A carbon brush slides in a metal holder and is pushed by a coil spring, 18 mm outside with 1.2 mm wire, which needs a removable stop at the holder's open back. Zero is an M8 thread in that back face. The guide's centre is 28 mm from it, and the guide is 40.2 mm high and 20.2 mm across. The spring must bear 8 mm inside the back face, where it pushes with 20 N, and it grows from 40 to 60 mm as the brush wears. The brush's flexible lead leaves through the same guide on the side away from the screw. Its terminal is held by that screw, on top of your part, and 60 A must pass on into the holder. 200 a year.

One screw should free lead, spring and brush, so the stop is a small angle clamped under the terminal. Since it lies in the current's path, I make it of brass, C260, which conducts and folds well.

The flat leg has a 9 mm hole for M8. The other leg turns into the guide on its centre line. At 8 mm depth it narrows from 19.6 to 15 mm, and the two shoulders carry the spring. The 15 mm tongue goes on for another 28 mm inside the coils, whose bore is 15.6 mm, and keeps the long spring from buckling. Its tip tapers so that the spring finds it.

At 19.6 mm the leg fits the 20.2 mm guide and can hardly twist when the screw is tightened. The sheet is 2.5 mm: 20 N at 28 mm gives only 51 MPa, even across the 9 mm hole. It is laser cut and folded once, leaving the lead's side open.

CAD program (CadQuery, mm):

```python
"""Spring keeper. It lies on z = 0 under the brush's lug, and its tongue points into the guide: that one screw frees lead, spring and brush."""

import cadquery as cq

SHEET, SHEET_R = 2.5, 2.5  # thickness, inner bend radius
HOLDER_EAR = 28
KEEPER_W, KEEPER_END, KEEPER_IN = 19.6, 9, 8  # the last: from the holder's back to the shoulders that the spring bears on
GUIDE_W, GUIDE_L = 15, 28  # the keeper's tongue, inside the spring
CLEAR = {3: 3.4, 4: 4.5, 5: 5.5, 6: 6.6, 8: 9, 10: 11, 12: 13.5, 16: 17.5}

KEEPER_HEEL, KEEPER_TIP = -HOLDER_EAR - SHEET / 2, KEEPER_IN + GUIDE_L
KEEPER_TONGUE = [(KEEPER_IN, KEEPER_W / 2), (KEEPER_IN, GUIDE_W / 2), (KEEPER_TIP - 8, GUIDE_W / 2), (KEEPER_TIP, GUIDE_W / 2 - 3)]  # half of it: depth, across

inner = KEEPER_HEEL + SHEET
bend = SHEET + SHEET_R
keeper = (
    cq.Workplane("XZ")
    .moveTo(KEEPER_END, 0)
    .lineTo(KEEPER_END, SHEET)
    .lineTo(KEEPER_HEEL + bend, SHEET)
    .tangentArcPoint((KEEPER_HEEL, SHEET - bend), relative=False)
    .lineTo(KEEPER_HEEL, -KEEPER_TIP)
    .lineTo(inner, -KEEPER_TIP)
    .lineTo(inner, -SHEET_R)
    .tangentArcPoint((inner + SHEET_R, 0), relative=False)
    .close()
    .extrude(KEEPER_W / 2, both=True)
)
waste = (
    cq.Workplane("YZ")
    .polyline([(y, -depth) for depth, y in [*KEEPER_TONGUE, (KEEPER_TIP, KEEPER_W / 2)]])
    .close()
    .extrude(2 * HOLDER_EAR, both=True)
)
keeper = keeper.cut(waste).cut(waste.mirror("XZ"))
keeper = keeper.faces(">Z").workplane(origin=(0, 0, 0)).hole(CLEAR[8])

result = keeper
```
